- Closes three openings in the underside of a window robot, through which an infrared receiver and two lamps look at the glass.
- Datum: a point on the underside; x toward the robot's middle, y along it.
- Openings to cover: 6 mm across at (0, -9), and 3.6 mm at (0, 9) and (0, 16.5).
- A screw well with a 7.4 mm mouth at (6.5, 0) must stay open.
- The flat underside ends at x = -6. The floor is 2 mm thick and can be recessed; nothing may stand proud of it.
- It must pass infrared and show the lamps as soft dots. It sees damp air and window cleaner, but no load.
- 50,000 a year.

This is a flat cover with no load, so it can be cut from sheet. Frosted polyester (PET) passes the receiver's light and spreads the lamps' light. Frosted polycarbonate treats the light the same way, but many window cleaners contain ammonia, which clouds and cracks it. Polyester withstands these cleaners. Clear adhesive backing holds the window, and no screw or clip is needed. The backing goes on the sheet's smooth side, because it would fill the frost and clear it. 0.35 mm of sheet and 0.13 mm of adhesive make 0.48 mm, which the program draws as one layer. The seat is 0.5 mm deep and takes only a quarter of the floor, so nothing stands proud.

The outline is 10 x 44 mm with 1 mm corners. The width leaves 2 mm of bond on each side of the 6 mm opening and stays on the flat. Past the outer lamp's opening there are still 3.7 mm to the end.

The screw well would cut into a plain rectangle, so one long side has a round bite of 4.6 mm radius about the well. It clears the well's mouth by 0.9 mm and leaves 6.9 mm of window beside it. The whole outline is one stroke of a steel-rule die.

CAD program (OpenSCAD, mm):

```openscad
// Pane window.

$fn = 96;

SIDE_WELLS = [[55.5, 0], [-55.5, 0]];
WELL_D = 6.8;
PANE_X = -62;
PANE_SIZE = [10, 44];
PANE_T = 0.48;      // frosted PET 0.35, adhesive 0.13

module pane_outline() {
    difference() {
        offset(r = 1)
            square([PANE_SIZE[0] - 2, PANE_SIZE[1] - 2], center = true);
        translate([SIDE_WELLS[1][0] - PANE_X, 0])
            circle(r = WELL_D / 2 + 1.2);
    }
}

module window() {
    linear_extrude(height = PANE_T)
        pane_outline();
}

window();
```
